A drone's camera is tilted by a servo through an intermediate wheel, and the same small gear sits on the servo's shaft and on the camera's, which makes 120,000 a year. Both shaft ends are 4 mm across with two flats 3 mm apart, and are 1.4 mm long. The intermediate wheel has 24 teeth of module 0.5 at 20 degrees, is 1.4 mm wide and stands 10.25 mm away. Torque is 8 N mm in use and 15 N mm at most, over about 60 degrees of turn at 120 degrees per second, without lubrication in service. On the camera's side a fixed rib stands 0.3 mm off the gear's outer face, and the shaft can float 0.25 mm toward it.

The centre distance fixes the teeth: 2 x 10.25 / 0.5 - 24 = 17. Peak force on a tooth is 15 / 4.25 = 3.5 N, which suits acetal, a plastic that slides well when dry. At this number it is moulded, teeth and bore together.

The gear is 1.4 mm wide, like its mate and the shaft end. The bore is 0.08 mm smaller than the shaft, both across the round and across the flats, so it presses on without play. A small chamfer starts it.

With the shaft at the end of its float, at most 0.05 mm remains to the rib, and the stub of a moulding gate would rub there. The gate therefore sits in a well 0.5 mm deep and 1.1 mm across at its floor. The well lies over a flat of the bore, where the hub is thickest, and still leaves about 0.44 mm of wall on each side.

The model, in CadQuery:

```python
"""Tilt pinion."""

import math
import cadquery as cq

LEAD_IN = 0.3
DRIVE_D = 4
DRIVE_FLATS = 3
MODULE = 0.5
PINION_TEETH = 17
GEAR_W = 1.4
GATE_AT, GATE_WELL, GATE_DEPTH = (0, 2.55), 1.1, 0.5  # a well keeps the stub of the pinion's gate under its face


def polar(r, angle, centre=(0, 0)):
    return (centre[0] + r * math.cos(math.radians(angle)), centre[1] + r * math.sin(math.radians(angle)))


def slope(angle):
    return math.tan(math.radians(angle))


def peg(point, root, tip, d, draft):
    """A drafted boss or core pin with diameter d at its tip."""
    height = abs(tip - root)
    return cq.Solid.makeCone(
        d / 2 + height * slope(draft), d / 2, height,
        cq.Vector(*point, root), cq.Vector(0, 0, math.copysign(1, tip - root)),
    )


def gear_outline(teeth, phase=0.0):
    """Involute teeth at 20 degrees, round the z axis."""
    pitch, pressure = MODULE * teeth / 2, math.radians(20)
    base, tip, root = pitch * math.cos(pressure), pitch + MODULE, pitch - 1.25 * MODULE

    def involute(r):
        a = math.acos(min(base / r, 1))
        return math.tan(a) - a

    def half(r):
        return math.degrees((math.pi * MODULE / 2 - 0.03) / (2 * pitch) + involute(pitch) - involute(r))

    radii = [base + (tip - base) * k / 4 for k in range(5)]
    outline = cq.Workplane("XY").moveTo(*polar(root, phase - half(base)))
    for k in range(teeth):
        a, b = phase + 360 * k / teeth, phase + 360 * (k + 1) / teeth
        rise = [polar(r, a - half(r)) for r in radii]
        fall = [polar(r, a + half(r)) for r in radii[::-1]]
        outline = (
            outline.lineTo(*rise[0])
            .spline(rise[1:], includeCurrent=True)
            .lineTo(*fall[0])
            .spline(fall[1:], includeCurrent=True)
            .lineTo(*polar(root, a + half(base)))
            .lineTo(*polar(root, b - half(base)))
        )
    return outline.close()


def make_tilt_pinion():
    bore = (
        cq.Workplane("XY")
        .circle(DRIVE_D / 2 - 0.04)
        .extrude(GEAR_W)
        .intersect(cq.Workplane("XY").rect(DRIVE_D, DRIVE_FLATS - 0.08).extrude(GEAR_W))
    )
    return (
        gear_outline(PINION_TEETH)
        .extrude(GEAR_W)
        .cut(bore)
        .faces("<Z")
        .edges(cq.selectors.BoxSelector((-DRIVE_D / 2, -DRIVE_D / 2, -0.1), (DRIVE_D / 2, DRIVE_D / 2, 0.1)))
        .chamfer(LEAD_IN / 2)
        .cut(cq.Workplane(obj=peg(GATE_AT, GEAR_W, GEAR_W - GATE_DEPTH, GATE_WELL, 10)))
    )


result = make_tilt_pinion()
```
